The pinion that lifts a loader's ram turns in the open, and air hoses come down close above it at the bottom of the stroke. They must not get into the teeth.

Datum: the pinion's axis, and the front face of the motor plate behind it.

- Pinion: 54 mm over the teeth, which lie 15 to 41 mm before the plate.
- Rack: upright, right of the pinion; its tooth tips stand 23 mm from the axis and move.
- Plate: flat, with an 80 mm bore round the axis and M4 threads 46 mm above it, at 20 left and 12 right.
- Heads of the plate's own screws begin 54 mm above the axis and must stay free for a key.
- Cable chain: at the bottom of the stroke its end bracket comes down to 20 mm above the axis, 49 mm before the plate.
- Hoses may lean on the part with 20 N.
- Oil and coolant mist. One per loader, 120 a year.

Only the top needs closing, so a small angle is enough: a foot on the plate and a roof over the teeth. It is laser cut from 1.5 mm DC01, bent once and zinc plated.

The roof's underside stands 30 mm above the axis, 3 mm clear of the teeth. It reaches 45 mm forward, 4 mm past their front edge and 4 mm short of the chain's bracket. Under 20 N at its rim it sees 20 x 45 / 18.75 = 48 MPa and bends by 0.2 mm. The foot lies partly over the plate's bore; taken as free for the 16 mm below its screws, it adds 20 x 45 x 16 x 45 / (210000 x 14.06) = 0.2 mm. The rim sinks by 0.4 mm at most, so it can't touch the pinion.

To the right it ends at 20 mm, 3 mm short of the rack. The foot stops 52 mm above the axis, which keeps the plate's screws within reach when the mesh is set. Two 4.5 mm holes hold it.

The part in FreeCAD (millimetres):

```python
"""Z nip guard. A roof over the Z pinion, which keeps the head's hoses out of its teeth at the bottom of the stroke.

The origin is on the pinion's axis, at the motor plate's rear face: x points right, y up and z forward, and the plate's front is z = 10."""

import math

import FreeCAD as App
import Part
from FreeCAD import Vector

CLEAR = {3: 3.4, 4: 4.5, 5: 5.5, 6: 6.6, 8: 9, 10: 11, 16: 17.5}  # ISO 273, medium
SHEET = 1.5
MOTOR_PLATE_T = 10
Z_NIP_X, Z_NIP_Z, Z_NIP_DEEP, Z_NIP_SCREW_X, Z_NIP_SCREW_Z = (-30, 20), (30, 52), 45, (-20, 12), 46  # over the Z pinion, from its axis; the depth is from the plate's front


def folded(x, low, top, back, front, t):
    """The section of a sheet with a square bend, across x. The bend's radius is t inside and 2 t outside."""
    bend_y, bend_z = low + 2 * t, back + 2 * t

    def at(y, z):
        return Vector(x, y, z)

    def on_bend(r):
        return at(bend_y - r * math.sqrt(0.5), bend_z - r * math.sqrt(0.5))

    edges = [
        Part.LineSegment(at(low, front), at(low, bend_z)),
        Part.Arc(at(low, bend_z), on_bend(2 * t), at(bend_y, back)),
        Part.LineSegment(at(bend_y, back), at(top, back)),
        Part.LineSegment(at(top, back), at(top, back + t)),
        Part.LineSegment(at(top, back + t), at(bend_y, back + t)),
        Part.Arc(at(bend_y, back + t), on_bend(t), at(low + t, bend_z)),
        Part.LineSegment(at(low + t, bend_z), at(low + t, front)),
        Part.LineSegment(at(low + t, front), at(low, front)),
    ]
    return Part.Face(Part.Wire([edge.toShape() for edge in edges]))


Z_NIP_SCREWS = [Vector(x, Z_NIP_SCREW_Z, MOTOR_PLATE_T) for x in Z_NIP_SCREW_X]

(left, right), (low, top) = Z_NIP_X, Z_NIP_Z
section = folded(left, low, top, MOTOR_PLATE_T, MOTOR_PLATE_T + Z_NIP_DEEP, SHEET)
guard = section.extrude(Vector(right - left, 0, 0))
for spot in Z_NIP_SCREWS:
    guard = guard.cut(Part.makeCylinder(CLEAR[4] / 2, SHEET, spot))

result = guard
Part.show(result)
```
